Each tail wheel of a small robot sits on an eccentric axle, which is turned to tighten the belt and must then be locked. The axle's body is 22 mm in diameter and comes through a side plate; take its axis as the datum. The plate has two M4 clearance holes, 19 mm in front of the axis and 7 mm above and below it. Only 9 mm outside the plate's face the wheel is already turning, and the lock must be worked from above with the wheel in place. Belt and wheel pull with up to 500 N at 2 mm eccentricity, so the axle tries to turn with 1 N·m. Mud and water reach it. The yearly need is 60.

Friction round the whole axle locks it at any angle, which a pin or notch would not. I mill a slit clamp from 6061-T6, 8 mm thick, so it stays 1 mm clear of the wheel.

The 22 mm bore is reamed, and a 2 mm slit opens it to the rear. An M4 screw crosses the slit 16 mm behind the axis: clearance in the upper jaw, thread in the lower. Its head faces up, where a key reaches it between plate and wheel. With 2 kN of screw force and a friction coefficient of 0.15, the jaws hold at least 2 × 0.15 × 2,000 × 0.011 = 6.6 N·m, over six times the need.

The two M4 threads for the plate lie in the solid back, in front of the bore. Screws in the jaws would stop them from closing. Round the bore the metal thins to about 3 mm, so the jaws can bend. Both of the bore's mouths are chamfered to let the axle in.

CAD program (build123d, mm):

```python
"""Axle clamp. Screwed to the side plate by its back, so both jaws are free; one screw across the slit locks the axle once the belt is tight.

The origin lies on the axis of the axle's body. On the robot x runs to the rear, y up and z along the axle; the names UP, REAR and FRONT below mean only the program's +z, +y and -y.
"""

import math
from collections import namedtuple
from build123d import *

UP, DOWN, REAR, FRONT = (0, 0, 1), (0, 0, -1), (0, 1, 0), (0, -1, 0)
ON = (Align.CENTER, Align.CENTER, Align.MIN)
PITCH = {3: 0.5, 4: 0.7, 5: 0.8, 6: 1, 12: 1.5}  # ISO 261
CLEAR = {3: 3.4, 4: 4.5, 5: 5.5, 6: 6.6}  # ISO 273, medium
LEAD_IN = 0.5
Holes = namedtuple("Holes", "name at along d depth tap through", defaults=(False, False))


def sin(a):
    return math.sin(math.radians(a))


def cos(a):
    return math.cos(math.radians(a))


TAIL_AXLE_D = 22
CLAMP_T, CLAMP_R, CLAMP_EAR, CLAMP_SLIT, PINCH_Y, CLAMP_SCREWS = 8, 15, (21, 10), 2, 16, [(-19, -7), (-19, 7)]


def outline(points):
    """A face through (x, y) corners; a third number rounds that corner."""
    with BuildSketch(mode=Mode.PRIVATE) as face:
        with BuildLine():
            Polyline(*[p[:2] for p in points], close=True)
        make_face()
        for x, y, radius in (p for p in points if len(p) > 2):
            fillet(face.vertices().sort_by_distance((x, y, 0))[0], radius)
    return Sketch([f if f.normal_at().Z > 0 else -f for f in face.faces()])


def upright(face, z0, z1, mode=Mode.ADD):
    """Extrudes a plan (x, y) from z0 to z1."""
    extrude(Plane.XY.offset(z0) * face, z1 - z0, dir=UP, mode=mode)


def rods(points, way, d, length, mode=Mode.ADD):
    with Locations(*[Plane(p, z_dir=way) for p in points]):
        Cylinder(d / 2, length, align=ON, mode=mode)


def lead_in(points, way, d, size=LEAD_IN, angle=45):
    with Locations(*[Plane(p, z_dir=way) for p in points]):
        Cone(d / 2 + size, d / 2, size * cos(angle) / sin(angle), align=ON, mode=Mode.SUBTRACT)


def core_depth(holes):
    """A blind thread's core hole runs three pitches deeper."""
    return holes.depth + (0 if holes.through else 3 * PITCH[holes.d])


def drill(*sets):
    for holes in sets:
        rods(holes.at, holes.along, holes.d, holes.depth, Mode.SUBTRACT)
        if holes.tap and not holes.through:
            rods(holes.at, holes.along, holes.d - PITCH[holes.d], core_depth(holes), Mode.SUBTRACT)


def level(points, z):
    return [(x, y, z) for x, y in points]


CLAMP_HOLES = [Holes("side plate screws", level(CLAMP_SCREWS, CLAMP_T), DOWN, 4, CLAMP_T, tap=True, through=True)]
PINCH_HOLES = [Holes("pinch screw", [(PINCH_Y, CLAMP_EAR[1], CLAMP_T / 2)], FRONT, CLEAR[4], CLAMP_EAR[1] - CLAMP_SLIT / 2, through=True),
               Holes("its thread", [(PINCH_Y, -CLAMP_EAR[1], CLAMP_T / 2)], REAR, 4, CLAMP_EAR[1] - CLAMP_SLIT / 2, tap=True, through=True)]


def clamp_side():
    front = CLAMP_SCREWS[0][0] - 5
    return outline([(front, 3 - CLAMP_R, 5), (0, -CLAMP_R - 0.5, 20), (PINCH_Y - 4, -CLAMP_EAR[1], 5.5), (CLAMP_EAR[0], -CLAMP_EAR[1], 1),
                    (CLAMP_EAR[0], CLAMP_EAR[1], 1), (PINCH_Y - 4, CLAMP_EAR[1], 5.5), (0, CLAMP_R + 0.5, 20), (front, CLAMP_R - 3, 5)])


with BuildPart() as part:
    upright(clamp_side(), 0, CLAMP_T)
    rods([(0, 0, 0)], UP, TAIL_AXLE_D, CLAMP_T, Mode.SUBTRACT)
    lead_in([(0, 0, 0)], UP, TAIL_AXLE_D)
    lead_in([(0, 0, CLAMP_T)], DOWN, TAIL_AXLE_D)
    Box(CLAMP_EAR[0], CLAMP_SLIT, CLAMP_T, align=(Align.MIN, Align.CENTER, Align.MIN), mode=Mode.SUBTRACT)
    drill(*CLAMP_HOLES, *PINCH_HOLES)

result = part.part
```
